- The closing edge for a cabinet's glass door: the lock's cam catches behind it, and the door's buffers press on its front.
- Datum: cabinet's centre line and front plane; y back.
- Post: flat inner face at x 260, from the front plane back to y 40.
- Gear 482.6 wide comes out past this edge, so nothing may reach inside x 243.
- Lock cam: 16 wide, tip at x 250, its catching face at y 21.45 when locked.
- Door: its back is at y 15 near x 249. Two rubber buffers, 6 high and 12 across, fill the space and should be squeezed by about 1.
- Clear height between sills: 551.
- A hand may pull the locked door with 60 N.
- 3,000 a year; indoors.

Two neighbours fix the width between them. The edge may not pass x 243, and the cam's tip reaches x 250. A strip 17 wide from the post ends at 243, and the cam laps it by 7.

It is an angle of 1.52 DC01, laser-cut and folded once. A 16 mm leg lies on the post for welding. The rear face stands at y 21.35, 0.1 in front of the cam. The front face is then at 19.8, which squeezes the buffers by 1.2.

If the cam's pull spreads over 50 of its length, 60 N gives 60 × 15.5 / (50 × 1.52² / 6) = 48 MPa at the bend.

At 546 long it leaves 2.5 at each sill and covers the gap beside the door over nearly its full height. It is welded before coating.

The part in CadQuery (millimetres):

```python
"""Door strike. The origin is the bend's outer corner at mid-length, which lies at x 260, y 21.35 in the cabinet."""

import cadquery as cq

WIDTH = 600
HALF = WIDTH / 2
T = 1.52
BEND_R = 1.5
POST = 40
POST_X = HALF - POST
EAR_CLEAR = 486
STRIKE_W, STRIKE_L = POST_X - EAR_CLEAR / 2, 546
STRIKE_D = 16
OUTER_R = BEND_R + T

# The section of the folded sheet, with its bend at the origin corner
strike = (
    cq.Workplane("XY")
    .moveTo(0, -STRIKE_D)
    .lineTo(0, -OUTER_R)
    .tangentArcPoint((-OUTER_R, 0), relative=False)
    .lineTo(-STRIKE_W, 0)
    .lineTo(-STRIKE_W, -T)
    .lineTo(-OUTER_R, -T)
    .tangentArcPoint((-T, -OUTER_R), relative=False)
    .lineTo(-T, -STRIKE_D)
    .close()
    .extrude(STRIKE_L / 2, both=True)
)

result = strike
```
